A small trim plate frames the lens of a toy quadcopter's camera and hides the joint round it.

It drops into a recess in the front of the camera head: 11.2 mm wide, 13.8 mm high, corners of 1.9 mm radius. The recess has straight sides for 1.2 mm and then opens outward; the head's own face is 2.2 mm above the recess's floor. That floor is the datum. It has a 5.4 mm hole in the middle for the lens.

The lens barrel is 5 mm across and ends 0.2 mm below the floor. Its glass is 1.2 mm across at 0.3 mm below the floor, and sees a cone of 120°, none of which may be cut off. The plate carries no load beyond a fingertip. Make it dark, to avoid stray light. We need 200,000 a year.

The recess settles the outline: 11.0 × 13.6 mm with 1.8 mm corners, which leaves 0.1 mm all round. A thickness of 1.2 mm fills the straight part of the recess and keeps the plate 1 mm behind the head's face. It is injection moulded in dark ABS and glued in.

The opening is the real choice. The view's edge starts 0.6 mm off centre and spreads at 60°, so at the plate's front, 1.5 mm above the glass, it is 0.6 + 1.5 × tan 60° = 3.2 mm out. A straight hole of 5.6 mm would cut it off at 2.8 mm. At the back, though, the same hole is too wide to hide the joint round the lens: that gap runs from 2.5 to 2.7 mm off centre, so all of it would show. So the hole is 4.4 mm for the first 0.3 mm, and flares from there to 7.2 mm at the front. It covers the barrel's rim by 0.3 mm all round and still clears the view, which needs 0.6 + 0.6 × tan 60° = 1.6 mm where the flare starts and 3.2 mm at the front.

The part in CadQuery (millimetres):

```python
"""Face plate."""

import cadquery as cq

PLATE = (11.0, 13.6)
PLATE_T = 1.2
APERTURE_D = 7.2

r = APERTURE_D / 2

# Narrow at the back to hide the joint round the lens, and flared to clear its view
aperture = (
    cq.Workplane("XZ")
    .polyline([(0, 0), (r - 1.4, 0), (r - 1.4, 0.3), (r, PLATE_T), (0, PLATE_T)])
    .close()
    .revolve(360, (0, 0, 0), (0, 1, 0))
)

result = (
    cq.Workplane("XY")
    .box(*PLATE, PLATE_T, centered=(True, True, False))
    .edges("|Z")
    .fillet(1.8)
    .cut(aperture)
)
```
